A drone's camera gimbal floats on four rubber dampers, and comes off the aircraft together with the plate that carries them. Design that plate; 100 a year.

Taking its centre as datum, x forward and y to the left:
- Four posts end above the plate at x, y = ±40. Hand screws, M5 with 20 mm heads, hold it from below.
- The dampers stand on the plate and snap into it with 7 mm necks. They sit 41 mm from the centre, ahead, behind and to each side.
- The gimbal's barrel, 60 mm in diameter, passes down through the middle and moves a little on its rubber. Leave it 2 mm or more.
- The dampers' grooves suit sheet of 2.28 mm.

Check it for 200 N downward at x = 20, y = 40. Outdoor use, −20 to 50 °C, and frequent handling.

This is a frame round a hole: a flat square of 98 mm with 9 mm corners, laser cut from the 2.28 mm sheet that the dampers need. A 66 mm opening leaves the barrel 3 mm all round.

The damper holes fall in the narrowest part of each side. There the opening and the outer edge are 16 mm apart, and the 7 mm hole sits midway, with 4.5 mm on each side.

The check load acts on one side, between two posts 80 mm apart. Taken as a strip resting freely on its screws, it has 2 N m at the damper hole, and 9 mm of width gives 7.8 mm³: 256 MPa. The wide screw heads clamp the ends, so the true figure is lower. 6061-T6 yields at 276 MPa and passes; 5052-H32, at about 193, wouldn't.

The plate is tumbled to take off sharp edges for the hands that change it, then anodised.

CAD program (CadQuery, mm):

```python
"""Gimbal plate."""

import cadquery as cq

CLEARANCE = {2.5: 2.9, 3: 3.4, 4: 4.5, 5: 5.5, 6: 6.6}
PLATE = 2.28
GIMBAL_SQUARE = 40
DAMPER_CIRCLE = 41
DAMPER_NECK = 7

plate = (
    cq.Workplane("XY")
    .box(
        2 * DAMPER_CIRCLE + 16,
        2 * DAMPER_CIRCLE + 16,
        PLATE,
        centered=(True, True, False),
    )
    .edges("|Z")
    .fillet(9)
    .faces(">Z")
    .workplane()
    .hole(2 * 33)
    .faces(">Z")
    .workplane(origin=(0, 0, PLATE))
    .polarArray(DAMPER_CIRCLE, 0, 360, 4)
    .hole(DAMPER_NECK)
    .faces(">Z")
    .workplane(origin=(0, 0, PLATE))
    .rarray(2 * GIMBAL_SQUARE, 2 * GIMBAL_SQUARE, 2, 2)
    .hole(CLEARANCE[5])
)

result = plate
```
